Four posts join the base and deck of a benchtop instrument and hold its wall panels. Sizes are in mm from the housing's two outer sides at a corner.
- Base and deck are 106 apart; their corners have a 25 radius, which the post continues.
- At every corner the M4 screws lie 8.5 in from the left or right side and 35 in from the front or rear. They enter 8.5 from below and 8 from above.
- Panels, 1.6 thick with their paint, slide down into place before the deck goes on. Their middle plane lies 2.15 inside each outer side, and their edges stop 22.3 from the adjoining side.
- Up to 41 from the rear, a tray inside comes to 14 from the right side and 11 from the rear.
- A stalled lift pulls base and deck apart with 80 N.
- Surfaces are wiped with ethanol and may meet dilute bleach.
- 1,200 posts a year.

Everything the post does along its height is the same: a round outside, two panel slots and a line for the screws. That suits an extrusion, and 1,200 a year pay for the die. The section has no closed hollow, so the die stays simple. 6063-T6 extrudes well into 3 mm walls.

Each groove is 1.9 mm wide and 3 deep. A 1.6 mm panel slides in with 0.3 mm of play, and its edge stops 0.3 mm short of the bottom.

The screw line lies off the corner's diagonal, so left and right corners are mirror images. Both ends are sawn square and tapped alike, M4 and 14 mm deep; turned upside down, the same post fits the opposite hand.

The thread sits in a 9 mm round boss, which stays 1 mm clear of the tray. Even with all 80 N on one post, the ring around the thread sees 80/51 mm² = 1.6 MPa. Polished nickel plate protects it from dilute bleach that is soon wiped off with water; bleach left to dry pits the nickel, and then the aluminium under it.

CAD program (OpenSCAD, mm):

```openscad
// Corner post, drawn as it stands at the rear right.
// Origin: the centre of the corner's arc, 25 in from both outer sides, at half height;
// x runs to the right side, y to the rear.

$fn = 192;

PITCH = 0.7;  // M4
CORE = 3.3;
CORNER = 25;
WALL_H = 106;
POST_WALL = 3;
POST_BOSS = [16.5, -10];
BOSS_D = 9;
LIP = 1.2;
GROOVE = 1.9;
GROOVE_DEEP = 3;
JAW = 4.6;
eps = 0.01;

module bore(d, depth) {
    translate([0, 0, -depth])
        cylinder(d = d, h = depth + eps);
}

module tapped(d, depth) {
    bore(d, depth);
    bore(CORE, depth + 3 * PITCH);
}

module corner_profile() {
    difference() {
        intersection() {
            circle(CORNER);
            union() {
                difference() {
                    square(CORNER);
                    circle(CORNER - POST_WALL);
                }
                // jaws of the panel grooves
                translate([CORNER - JAW, 0]) square(JAW);
                translate([0, CORNER - JAW]) square(JAW);
            }
        }
        translate([CORNER - LIP - GROOVE, -eps])
            square([GROOVE, GROOVE_DEEP + eps]);
        translate([-eps, CORNER - LIP - GROOVE])
            square([GROOVE_DEEP + eps, GROOVE]);
    }
}

module post_profile() {
    corner_profile();
    translate([CORNER - LIP - GROOVE - 3, POST_BOSS[1]])
        square([3, JAW - POST_BOSS[1]]);
    translate(POST_BOSS)
        circle(d = BOSS_D);
}

difference() {
    linear_extrude(height = WALL_H, center = true)
        post_profile();
    for (end = [0, 1])
        mirror([0, 0, end])
            translate([POST_BOSS[0], POST_BOSS[1], WALL_H / 2])
                tapped(4, 14);
}
```
